Each fork of a driverless stacker ends in a piece that finds the way into the pallet; two forks on 60 trucks make 120 a year. The fork's blade is 180 mm wide with a 6 mm top plate. Two ribs under it, with outer faces 130 mm apart, run 65 mm past the blade's end, level with that plate's underside. A sensor looks forward from under the tip, with its face 151 mm past the blade, and must be sheltered from above. It sits in a bent steel strip, 6 mm thick and 42 mm high, which is welded under the tip along its sides and front. Pallet openings are 227 mm wide and lie up to 4 mm off the fork's middle. A fork carries 500 kg, spread over about 1,200 mm.

A full-width tip would have only about 20 mm to spare on each side of the opening. This one narrows from 180 to 100 mm over a length of 160, which gives some 60 mm at entry. Its front corners are rounded to 21 mm, so that they slide off a block they touch.

It is a flat plate of S355, 6 mm thick like the blade's top, so the pallet rests on one level surface. It is laser cut and welded to the blade, the ribs and the sensor's strip. The front edge stands 9 mm ahead of the sensor's face and covers it.

Beyond the ribs 95 mm hang free. Their share of the load is about 390 N, which would bend the plate alone to about 21 MPa. The strip under it lowers that further.

CAD program (build123d, mm):

```python
"""Fork tip. The blade ends at y = 1400, x = 0 is the fork's middle, and z = 0 is the plate's underside."""

from build123d import *

FORK_W = 180
FORK_T = 6
TAPER_Y = 1400
TIP_Y = 1560
TIP_W = 100
TIP_R = 21


def outline(*corners):
    """A flat shape from its corners (x, y) or (x, y, radius)."""
    area = sum(a[0] * b[1] - b[0] * a[1] for a, b in zip(corners, corners[1:] + corners[:1]))
    with BuildSketch() as shape:
        Polygon(*[c[:2] for c in corners[::1 if area > 0 else -1]], align=None)
        for x, y, *radius in corners:
            if radius:
                fillet(shape.vertices().sort_by_distance((x, y, 0))[0], radius[0])
    return shape.sketch


FORK_TAPER = [(FORK_W / 2, TAPER_Y), (TIP_W / 2, TIP_Y), (-TIP_W / 2, TIP_Y), (-FORK_W / 2, TAPER_Y)]

with BuildPart() as tip:
    extrude(outline(*[(x, y, TIP_R) if y == TIP_Y else (x, y) for x, y in FORK_TAPER]), FORK_T)

result = tip.part
```
